Each arm of a small robot toy needs a hub that fixes it to a 2 mm steel shaft, knurled to 2.15 mm, without glue. From the arm's outer face, the 3 mm arm has a 6.3 mm hole on the shaft's axis (on the right arm a notch as wide, open to the rear) and 1.7 mm pilot holes 9 and 19.5 mm in front of it; the body's wall, in which the shaft turns, lies 7 mm inward. Outside the arm, starting 0.5 mm from its face, a link's round foot of 6.3 mm radius turns about a point 21 mm in front of the axis and 10 mm above it, and between arm and wall a cam sweeps to within 9.1 mm of the axis. A child's hand can put 130 N across the joint; indoor use, 40,000 a year.

PP suits a push fit, because it stretches over a knurl without cracking. The bore is 1.9 mm, so the knurl bites 0.25 mm on the diameter. Moulding gives hub, boss and lever in one shot.

The hub, 6 mm across with one degree of draft, fills the arm's hole and runs on to 0.5 mm from the wall, which keeps the arm in its place along the shaft. It stays well inside the cam's 9.1 mm. Across the 3 mm arm, 130 N bears on 6 × 3 mm with 7.2 MPa.

Outside the arm lies a lever, 3 mm thick and 6 mm wide, with an 8.5 mm boss round the bore. Two 2.4 mm holes over the pilots take the screws that keep the arm from turning on the hub. The lever's round end passes the link's foot with 0.8 mm to spare. A 0.3 mm chamfer leads the shaft in.

The model, in build123d:

```python
"""Rocker. Its hub is pressed on the arm shaft and lies in the arm's seat; two screws hold its lever to the arm."""

from math import acos, atan2, cos, degrees, dist, radians, sin
from build123d import *

PLY = 3
CLEAR = 2.4
GRIP = 1.9                      # bore that is pushed on a rod; the rod's knurl, 2.15 across, bites 0.25 and is drawn plain
LEAD_IN = 0.3
DRAFT = 1
GAP = 0.5                       # between pieces that pass each other
INNER_X = 33
OUTER_X = INNER_X + PLY
OUTPUT_L = 9
BRACKET_WEB = 2
MOTOR_X = INNER_X - BRACKET_WEB
HUB_X = MOTOR_X + OUTPUT_L - PLY    # inner face of the cam, which sits on the motor's output shaft and runs 1 clear of the wall, 0.6 where the plywood is 3.2 thick
ARM_X = HUB_X + PLY
ROCKER_SCREWS = (-9, -19.5)
ROCKER_W, ROCKER_T, ROCKER_BOSS, ROCKER_HUB = 6, 3, 8.5, 6
ROCKER_X = ARM_X + PLY


def polar(r, angle, centre=(0, 0)):
    return (centre[0] + r * cos(radians(angle)), centre[1] + r * sin(radians(angle)))


def heading(a, b):
    return degrees(atan2(b[1] - a[1], b[0] - a[0]))


def hull(a, ra, b, rb, mode=Mode.ADD):
    """Two circles and the tangents between them."""
    way, spread = heading(a, b), degrees(acos((ra - rb) / dist(a, b)))
    Polygon(polar(ra, way - spread, a), polar(rb, way - spread, b), polar(rb, way + spread, b), polar(ra, way + spread, a), align=None, mode=mode)
    for centre, r in ((a, ra), (b, rb)):
        with Locations(centre):
            Circle(r, mode=mode)


with BuildPart() as part:
    with BuildSketch():
        Circle(ROCKER_BOSS / 2)
        hull((0, 0), ROCKER_W / 2, (ROCKER_SCREWS[-1], 0), ROCKER_W / 2)
    extrude(amount=ROCKER_T)
    with BuildSketch():
        Circle(ROCKER_HUB / 2)
    extrude(amount=OUTER_X + GAP - ROCKER_X, taper=DRAFT)
    Hole(GRIP / 2)
    chamfer(part.edges().group_by(Axis.Z)[0], LEAD_IN)
    with Locations(*[(u, 0) for u in ROCKER_SCREWS]):
        Hole(CLEAR / 2)

result = part.part
```
